A formed plastic tower cover, 3 mm thick, ends just above a plastic deck. Its front toe needs something to screw to, or it will flap when kicked.

- The cover's front wall rises from the deck at 60.5 degrees and leans to the rear. It also draws in by 4 degrees toward the outside of the machine.
- One 4.2 x 13 tapping screw enters square to the wall, 28 mm above the deck.
- The deck is flat, painted ABS and must not be drilled here.
- Load: only knocks and cleaning.
- Needed: 40 a year for the left tower.

The awkward face is the front one. It leans 60.5 degrees one way and 4 the other, and the screw must enter square to it. At 40 a year a sintered PA12 block gets that face straight from the cover's inner surface, with no tool and no angled set-up.

The block is 40 mm wide and 36 high. It is about 38 mm deep at the deck and 18 at the top, so it is deepest underneath, where it is glued down. A 3.4 mm pilot hole follows the screw's slanting line. It ends about 11 mm short of the rear face, so the tip stays in solid nylon.

The model, in CadQuery:

```python
"""Left tower cleat, where it sits in the machine: x runs outward from the machine's middle, y to the rear, z up from the floor. The deck is at z = 190."""

import math
import cadquery as cq

PAINT = 0.07  # room for the coat under a screw head

DECK_Z = 190
TOWER_WALL = 3
TOWER_SEAM = 427
TOWER_OUT = 543
TOWER_DRAFT = 4
TOWER_EDGE = 62
TOWER_FRONT = [(310, 20), (485, 330)]  # y, z of the corners of the shell's flared front
TOWER_TOE = (468, 218)  # x, z of the screw in the shell's flared front

slope = math.radians(TOWER_DRAFT)
(foot_y, foot_z), (knee_y, knee_z) = TOWER_FRONT
run, rise = knee_y - foot_y, knee_z - foot_z

# Looking up along the flared front: local x runs outward, local y into the tower
front = cq.Plane(origin=(0, foot_y, foot_z), xDir=(1, 0, 0), normal=(0, run, rise))
inward = front.yDir * math.cos(slope) - front.xDir * math.sin(slope)

# The screw sits square on the drafted front
x, z = TOWER_TOE
skin_y = (
    foot_y
    + (z - foot_z) * run / rise
    + (x - TOWER_SEAM) * math.tan(slope) * math.hypot(run, rise) / rise
)
toe_screw = cq.Vector(x, skin_y, z) - inward * (3 * PAINT)
y = round(toe_screw.y)

# The room inside the shell's front wall and its rounded outer edge
edge = TOWER_EDGE - TOWER_WALL
edge_x = TOWER_OUT - TOWER_EDGE
edge_y = TOWER_EDGE / math.cos(slope) + (edge_x - TOWER_SEAM) * math.tan(slope)
inside = (
    cq.Workplane(front)
    .moveTo(TOWER_SEAM, TOWER_WALL / math.cos(slope))
    .lineTo(edge_x + edge * math.sin(slope), edge_y - edge * math.cos(slope))
    .tangentArcPoint((TOWER_OUT - TOWER_WALL, edge_y), relative=False)
    .lineTo(TOWER_SEAM, edge_y)
    .close()
    .extrude(400)
)

pilot = cq.Workplane(cq.Plane(origin=toe_screw, normal=inward)).circle(3.4 / 2).extrude(17)

result = (
    cq.Workplane("XY", origin=(x, y - 20, DECK_Z))
    .box(40, 46, z + 8 - DECK_Z, centered=(True, False, False))
    .intersect(inside)
    .cut(pilot)
)
```
